- Supports a long hose arm where it screws into a rotary union, so that the arm's thread isn't bent. 150 a year.
- Datum: the arm's axis at the union's flat side face.
- Arm: stainless tube, 11.1 across, screwed into a G1/8 port in that face and running straight out.
- Union: flat face 18 wide, reaching 22 below the axis; one M5 thread, 6.6 deep, 12.5 below it.
- Load at the arm's far end, 559 out: 25 N down and 43 N along the arm.
- It swings all round above a lid: keep within 31 below the axis and 66 out.
- The arm must not unscrew while the hose swings it.
- Outdoors, wet.

A short G1/8 thread would have to take 25 N × 559 mm = 14 N m. Instead the arm lies in a close 11.2 bore, 56 long, in a block of 6061-T6, and the block passes the moment to the union's face.

The block is 20 wide and reaches 25 below the arm, so it covers the face down to its lower edge. That edge is 9.5 below the M5 screw, which therefore sees about 1.5 kN, well within an M5's preload.

The screw's head sits 32 deep in a counterbore, which lets an M5 × 30 do the job and still enter the union by 6. An M4 set screw from the side locks the arm against turning. Two 3 mm cross holes pass through the lower part. The piece is milled from bar and drilled along and across.

The part in CadQuery (millimetres):

```python
"""Arm holder. Its z runs along the hose arm, and its y points up."""

import cadquery as cq

CLEAR = {3: 3.4, 4: 4.5, 5: 5.5, 6: 6.6, 8: 8.5, 10: 10.5, 16: 16.5, 22: 22.5}
HOLDER_L, HOLDER_W, HOLDER_UP, HOLDER_DOWN, HOLDER_SCREW, HOLDER_SUNK, HOLDER_EYES, HOLDER_EYE_DOWN = 56, 20, 8, 25, 12.5, 32, (36, 51), 21

CAP_COUNTERBORE = 9.5
HOLDER_BORE = 11.2
HOLDER_SET = (0, HOLDER_L - 14)
HOLDER_HOLES = [(-HOLDER_EYE_DOWN, z) for z in HOLDER_EYES]

holder = (
    cq.Workplane("XY")
    .center(0, (HOLDER_UP - HOLDER_DOWN) / 2)
    .rect(HOLDER_W, HOLDER_UP + HOLDER_DOWN)
    .extrude(HOLDER_L)
    .edges("|Z")
    .fillet(2)
    .copyWorkplane(cq.Workplane("XY", origin=(0, 0, HOLDER_L)))
    .pushPoints([(0, 0)])
    .hole(HOLDER_BORE)
    .pushPoints([(0, -HOLDER_SCREW)])
    .cboreHole(CLEAR[5], CAP_COUNTERBORE, HOLDER_SUNK)
    .copyWorkplane(cq.Workplane("YZ", origin=(HOLDER_W / 2, 0, 0)))
    .pushPoints([HOLDER_SET])
    .hole(4, HOLDER_W / 2)
    .pushPoints(HOLDER_HOLES)
    .hole(3)
)

result = holder
```
